- Job: wall of the sealed vacuum room above the pressure-sensing foil of a vacuum gauge. It also carries the ceramic electrode disc. Datum: the foil's upper face.
- Foil: alloy 625, 0.05 mm thick, 49 mm across, stretched to 130 MPa, yields at 900 MPa. It must be free over 40 mm. An alloy 625 cover lies under its rim.
- Disc: its 37 mm body reaches down to 0.1 mm above the datum. A gas fault of 2.6 bar absolute presses the foil up against it.
- Disc's support: a spacer 44.8 mm outside and 41.6 mm inside, standing 2 mm above the datum. A spring presses the stack down with 320 N.
- Upper cover: 49 mm across, with a spigot 44.9 mm across and 1 mm long. The spigot's end is 12 mm above the datum.
- Baked at 250 °C, then runs at 80 °C. Heating must not change the foil's tension.
- Yearly need: 1,500.

Heat must not alter the foil's tension, so the ring is alloy 625 like the foil and the cover below: all three grow together. It is turned and stress relieved, and the face on the foil is lapped flat for the weld.

The inner edge of that face decides whether the foil survives. From 40 mm inward it curves away on a 20 mm radius, 1.2 mm wide. When 2.6 bar drives the foil up, it bends over this curve at 207,000 x 0.05 / (2 x 20) = 259 MPa. With the 130 MPa of tension that makes 389 MPa and a little for stretch, against a yield of 900. A sharp edge would concentrate the bend in one line.

The bore ends at 37.6 mm, which leaves 0.3 mm round the disc. Above it a ledge 2 mm high carries the spacer, in a 45 mm bore that centres the stack with 0.1 mm a side. The 2 mm wall rises to 13 mm, where the upper cover is welded on. Every step opens to one end, so a lathe tool reaches it.

CAD program (build123d, mm):

```python
"""Reference ring."""

from math import asin, degrees
from build123d import *

CAPSULE_D, FREE_D = 49, 40
RING_H = 13
RING_BORE = 45
LEDGE_H = 2
ROLL_R, ROLL_W = 20, 1.2


def section(*corners):
    """Half section of a round piece, from (diameter, height) corners."""
    with BuildSketch(Plane.XZ) as sketch:
        Polygon(*[(d / 2, z) for d, z in corners], align=None)
    return sketch.sketch


bore = FREE_D - 2 * ROLL_W
with BuildPart() as housing:
    revolve(section((bore, 0), (CAPSULE_D, 0), (CAPSULE_D, RING_H), (RING_BORE, RING_H), (RING_BORE, LEDGE_H), (bore, LEDGE_H)))
    with BuildSketch(Plane.XZ):
        with BuildLine():
            roll = JernArc((FREE_D / 2, 0), (-1, 0), ROLL_R, -degrees(asin(ROLL_W / ROLL_R)))
            Polyline(roll @ 1, (bore / 2, 0), roll @ 0)
        make_face()
    revolve(mode=Mode.SUBTRACT)

result = housing.part
```
